- Water way for a cast aluminium cooling ring under a pump.
- Ring: radii 122 to 176, 10 mm thick, with an opening 50 mm wide at the front (0°).
- Angles run anticlockwise seen from above. The datum is the pump's axis and the ring's middle plane.
- Holes through the ring, all at radius 148: 13 mm wide at 18° either side of 0, 90, 180 and 270°; 9 mm wide at every 45° except 0°.
- Both ends leave radially, at 165° and 218°, and reach radius 202. Compression fittings for 6 mm tube grip the last 10 mm.
- 2 l/min of water at 3 bar, shared with another cooler in series.
- The aluminium is poured round the tube.
- Needed: 500 a year.

All the ring's holes lie on one circle, so the tube runs on both sides of it: out at radius 162 and back at radius 134. That leaves 4.5 mm of metal to the largest holes, and cools the whole width.

From 165° the tube follows the outer lane toward the front opening, and turns back in a hairpin between the holes at 45° and 18°. It runs round the rear on the inner lane to the opening's other side, and returns outside to 218°. All bends lie in one plane, which a mould needs at its parting. The tight bends' radius of 14 mm is 2.3 diameters, and it also sets the two lanes 28 mm apart.

Stainless 304 stands the poured aluminium and the water. A 1 mm wall leaves a 4 mm bore, where 2 l/min flows at 2.7 m/s. Over the 1.52 m length that costs roughly 0.4 bar of the 3.

The ends stay straight for 26 mm, enough for the fittings.

The part in FreeCAD (millimetres):

```python
"""Ring tube."""

import FreeCAD as App
import Part
from FreeCAD import Vector
from math import asin, copysign, degrees, hypot, sqrt

LEGS_R = 148
RING_R = (122, 176)
TUBE_D, TUBE_WALL, TUBE_BEND, TUBE_GRIP, TUBE_STUB = 6, 1, 14, 12, 26
RING_PORTS = (165, 218)
RING_LANE = LEGS_R + TUBE_BEND
RING_TURN_A = 38


def radial(a, r, z):
    """A place whose z points away from the axis and whose y points up."""
    turn = App.Placement(Vector(0, 0, 0), App.Rotation(Vector(0, 0, 1), a))
    return turn * App.Placement(Vector(0, -r, z), App.Rotation(Vector(1, 0, 0), 90))


def tube_route(ports, edge_r, lane, u_turn):
    """Steps of a water tube from its first port: (length,) or (angle to the left, radius)."""
    centre = hypot(lane + TUBE_BEND, TUBE_GRIP)
    lead = degrees(asin(TUBE_GRIP / centre) + asin(TUBE_BEND / centre))
    entry = [(edge_r + TUBE_STUB - sqrt(centre ** 2 - TUBE_BEND ** 2),), (90 - lead, TUBE_BEND), (TUBE_GRIP,)]
    hairpin = [(TUBE_GRIP,), (-180, TUBE_BEND), (TUBE_GRIP,)]
    return (entry + [(u_turn + lead - ports[0], lane)] + hairpin + [(360 - 2 * u_turn, lane - 2 * TUBE_BEND)]
            + hairpin + [(ports[1] + lead + u_turn - 360, lane)] + entry[::-1])


def walk(at, heading, steps):
    """The middle line of a piece that is bent in one plane."""
    up = Vector(0, 0, 1)
    edges = []
    for step in steps:
        if len(step) == 1:
            end = at + heading * step[0]
            edges.append(Part.LineSegment(at, end).toShape())
        else:
            angle, radius = step
            to_centre = App.Rotation(up, copysign(90, angle)).multVec(heading) * radius
            centre = at + to_centre
            middle = centre - App.Rotation(up, angle / 2).multVec(to_centre)
            end = centre - App.Rotation(up, angle).multVec(to_centre)
            edges.append(Part.Arc(at, middle, end).toShape())
            heading = App.Rotation(up, angle).multVec(heading)
        at = end
    return Part.Wire(edges)


hollow = True

start = radial(RING_PORTS[0], RING_R[1] + TUBE_STUB, 0)
heading = start.Rotation.multVec(Vector(0, 0, -1))
path = walk(start.Base, heading, tube_route(RING_PORTS, RING_R[1], RING_LANE, RING_TURN_A))


def rod(radius):
    """A round rod along the path."""
    profile = Part.Wire(Part.makeCircle(radius, start.Base, heading))
    return path.makePipeShell([profile], True, False)


result = rod(TUBE_D / 2)
if hollow:
    result = result.cut(rod(TUBE_D / 2 - TUBE_WALL))

Part.show(result)
```
